A pulley in the wet hood of a wire saw needs its front closed. The part stands still, on the end of the fixed axle, while the pulley turns round it.

- Datum: the front face of the bearings' inner rings, 12 mm bore and 17 mm outside. The part must press on these rings alone.
- An M8 cap screw with a 13 mm head, along the axis, holds axle, bearings and this part together.
- The turning hub has a 28 mm bore that runs forward from the datum to the hub's front face, at 3 mm. Its boss is 38 mm across.
- A circlip in that bore fills the first 1.3 mm. Its ears reach in to a diameter of 20.5 mm.
- The hub turns at 3,960 rpm. Nothing may rub, as only the wire drives it.
- Gritty coolant sprays on the front.
- Quantity: 60 a year.

The brief asks for a clamp and a seal in 3 mm of depth, without contact. A stepped disc does both. It is turned from 303 stainless bar and parted off, 6 mm thick in all.

The nose is 16 mm across, so it bears on the inner rings and stays clear of the outer ones. It is 1.8 mm long, which carries the next step over the circlip with 0.5 mm to spare, and it passes inside the circlip's ears. The screw's 13 mm head lies straight over the nose, so the clamping force doesn't bend the disc.

The second step, 27 mm across, fills the mouth of the hub's bore to about 0.5 mm all round. The rim then widens to 38 mm, as wide as the boss, and stands 0.6 mm in front of it. Spray must go inward between the two faces and then turn along the bore, before it reaches the bearing's own seal.

The part in OpenSCAD (millimetres):

```openscad
// Lead cap. Clamps the bearings' inner rings, and steps into the front of the hub as a labyrinth.
// z = 0 is the middle of the bearing pair, and +z points to the front. The datum, the inner rings' front face, is at z = 8.

$fn = 96;

POST_BORE = 8.4;
HUB_BOSS = 38;
PULLEY_BEARING = 8;
LEAD_CAP = 6;

top = PULLEY_BEARING + LEAD_CAP;

// Revolves an outline of (diameter, z) about z.
module turned(profile) {
    rotate_extrude()
        polygon([for (p = profile) [p[0] / 2, p[1]]]);
}

turned([
    [POST_BORE, PULLEY_BEARING],
    [16, PULLEY_BEARING],
    [16, 9.8],
    [27, 9.8],
    [27, 11.6],
    [HUB_BOSS, 11.6],
    [HUB_BOSS, top],
    [POST_BORE, top]
]);
```
